A small worm runs in two ball bearings inside an aluminium housing. The lower bearing slides in its 22 mm bore and must be pushed up until the worm has no end float, then kept there. Design the part that closes the bore and carries an M6 adjusting screw on the worm's axis; the screw presses a loose disc, 21.9 mm across, under the bearing. The housing's face is 40 mm long, with two M3 threads 15.5 mm either side of the axis along that length. Across it, a cover leaves 11 mm from the axis on one side. When the drive's clutch slips at 18 N m, the worm pushes on the screw with 580 N. The 50 pieces a year sit in a closed but damp column.

This is a short beam: 580 N in the middle, held by two screws 31 mm apart, which makes 4.5 N m of bending. The weakest section is at the M6 hole, where 10 mm of the 16 mm width is left. In 5 mm steel that gives 108 MPa, against 235 for S235. A 3 mm strip would reach 300 MPa and bend.

The thickness also gives the M6 screw five full threads in steel, which stands repeated adjustment. A lock nut outside then holds the setting.

The part is 40 mm long, like the housing's face, and 16 mm wide, so its edge is 8 mm from the axis and clears the cover. It doesn't cover the whole bore: up to 3 mm stays open on each side. There the disc closes it, as it fills the bore to within 0.1 mm all round. It is laser-cut, then drilled, tapped and zinc plated. Each M3 screw carries 290 N through a plain 3.4 mm hole.

CAD program (CadQuery, mm):

```python
"""Worm retainer. Its set screw presses the thrust disc on the lower bearing, and so takes up the worm's end float."""

import cadquery as cq

PLATE = 5
CLEAR = {3: 3.4, 4: 4.5, 5: 5.5, 6: 6.6, 8: 9, 10: 11}
CORE_Y = 20
RETAINER_W = 16
ADJUSTER = 6
RETAINER_SCREW_Y = 15.5

plate = (
    cq.Workplane("XY")
    .rect(RETAINER_W, 2 * CORE_Y)
    .extrude(-PLATE)
    .edges("|Z")
    .fillet(4)
)
adjuster = cq.Workplane("XY").circle(ADJUSTER / 2).extrude(-PLATE)
screws = (
    cq.Workplane("XY")
    .pushPoints([(0, -RETAINER_SCREW_Y), (0, RETAINER_SCREW_Y)])
    .circle(CLEAR[3] / 2)
    .extrude(-PLATE)
)

result = plate.cut(adjuster).cut(screws)
```
